Ahead of a router's moving gantry, offcuts and hands on the rail must be pushed away before a wheel reaches them. Two pieces do this, one a side, 600 a year. The datum is the midpoint between two M6 threads, 36 mm apart, in a flange that leans 21 degrees from upright. The flange is flat from 23 mm inboard of the threads to 18 mm outboard. The rail's top edge is 49.5 mm inboard and 35.4 mm below the datum; the wheel behind is 11.1 mm wide and centred on it. If an offcut jams, one motor can push with 690 N.

This wants a plain shield in front of the wheel, strong enough to stall the motor. A flat plate of 4 mm steel does it: laser-cut, with no bend, its edges tumbled before powder coating because hands may touch them.

It reaches 55 mm inboard, to the wheel's far face. It extends 34 mm down the slope, 32 mm in height, which leaves 3.6 mm over the rail: little enough to stop an offcut thicker than that, yet never touching. An offcut of 3 mm sheet can still slip under and reach the wheel. So the plate must grow by 2.5 mm at its upper and its lower edge, from 68 to 73 mm; both need it, as the same piece is turned half round for the other side. That leaves 35.4 - 36.5 x cos 21° = 1.3 mm, more than the 0.3 mm that the plate can shift on its screws. Veneer thinner than the gap must still be cleared off the rail by hand, with the machine stopped.

The plate hangs free from the flange's edge, 23 mm inboard. With 690 N at its tip, 32 mm further on, the stress is 690 x 32 / (68 x 4² / 6) = 122 MPa, about half the steel's yield. Corners have a 5 mm radius. Two 6.6 mm holes take the screws, and there is one spare 5.5 mm hole.

The model, in build123d:

```python
"""Rail sweeper. Pushes hands and offcuts off the rail ahead of the wheels."""

from math import dist
from build123d import *

FRAME_T = 4
SWEEPER_HOLES = 36
SWEEPER_SPARE = (-46, -16, 0)
Z = Vector(0, 0, 1)
CUT = Mode.SUBTRACT
CLEAR = {3: 3.4, 4: 4.5, 5: 5.5, 6: 6.6, 8: 9, 12: 13.5}


def at(point, z=Z, x=None):
    """A place whose z axis points along z."""
    return Plane(origin=point, z_dir=z, x_dir=x).location


def row(count, pitch, middle=0):
    return [middle + pitch * (k - (count - 1) / 2) for k in range(count)]


def outline(corners, plane=Plane.XY):
    """A polygon; a third number at a corner is its radius."""
    with BuildSketch(plane) as sketch:
        Polygon(*[c[:2] for c in corners], align=None)
        for radius in {c[2] for c in corners if len(c) > 2}:
            spots = [c[:2] for c in corners if c[2:] == (radius,)]
            fillet([v for v in sketch.vertices() if any(dist((v.X, v.Y), s) < 1e-4 for s in spots)], radius)
    return sketch.sketch


def along_z(corners, z0, z1, mode=Mode.ADD):
    extrude(outline(corners, Plane.XY.offset(z0)), z1 - z0, dir=Z, mode=mode)


def oblong(u0, u1, v0, v1, *radius):
    return [(u0, v0, *radius), (u1, v0, *radius), (u1, v1, *radius), (u0, v1, *radius)]


def bosses(points, way, d, length, mode=Mode.ADD):
    with Locations(*[at(p, way) for p in points]):
        Cylinder(d / 2, length, align=(Align.CENTER, Align.CENTER, Align.MIN), mode=mode)


def holes(points, way, d, depth):
    bosses(points, way, d, depth, CUT)


with BuildPart() as sweeper:
    along_z(oblong(-55, 16, -34, 34, 5), 0, FRAME_T)
    holes([(0, y, 0) for y in row(2, SWEEPER_HOLES)], Z, CLEAR[6], FRAME_T)
    holes([SWEEPER_SPARE], Z, CLEAR[5], FRAME_T)

result = sweeper.part
```
